Splashes and 70% ethanol must stay out of a heater's sloping control panel, while its five keys are pressed and its displays read through whatever covers it. The panel's flat face is 195.6 mm wide below, 190.2 mm above and runs from 0.6 to 60.5 mm up the slope from the front edge of the sill under it, with 2 mm corners; from the middle of that sill edge, keys are centred at (±18.5, 18), (±42.5, 18) and (69.5, 26.5), stand 0.2 mm out of the face and move in 0.25 mm, each in a dish 15.5 mm across and 0.6 mm deep. A press should take less than 4 N, gloves included, and 3,000 covers are used a year.

One unbroken sheet seals best, so the keys have to work through it. I use clear polycarbonate film, 0.254 mm thick and hard-coated against ethanol and scratches, glued to the face.

A flat film would have to stretch at every press, which stiffens the key and tires the film. Over each key I therefore form a pillow 0.5 mm high and 15.5 mm across at its foot, the size of the dish. It can turn inside out, which gives 1 mm of movement without stretching. The press needs only 0.55 mm: 0.3 mm to reach the key and 0.25 mm of travel. The raised edge also guides a gloved finger.

The film is pressure-formed warm and then trimmed to a plain rectangle, 189 × 58.5 mm. That stays about 0.6 mm or more inside the panel's straight edges and just inside its rounded corners, so no corner overhangs where a cloth could lift it.

The model, in CadQuery:

```python
"""Overlay."""

import cadquery as cq

PANEL_PLATE = (195.6, 190.2, 0.6, 60.5)  # width below and above, lower and upper edge; a piece of its own
ARROWS = [(-42.5, 18, 0), (-18.5, 18, 180), (18.5, 18, 0), (42.5, 18, 180)]  # x, y, turn
START = (69.5, 26.5)
KEYS = [(x, y) for x, y, _ in ARROWS] + [START]
DISH_D = 15.5
PILLOW_H = 0.5  # embossed in the overlay at each key; it gives twice its height without stretching
OVERLAY, FILM = (189, 58.5), 0.254  # hard-coated film of 0.010 inch, trimmed square after embossing

pillow = cq.Solid.makeCone(DISH_D / 2, DISH_D / 2 - PILLOW_H, PILLOW_H)
pillows = cq.Workplane("XY").pushPoints(KEYS).eachpoint(lambda loc: pillow.moved(loc))

overlay = (
    cq.Workplane("XY")
    .center(0, sum(PANEL_PLATE[2:]) / 2)
    .rect(*OVERLAY)
    .extrude(FILM)
    .union(pillows.translate((0, 0, FILM)))
    .cut(pillows)
)

result = overlay
```
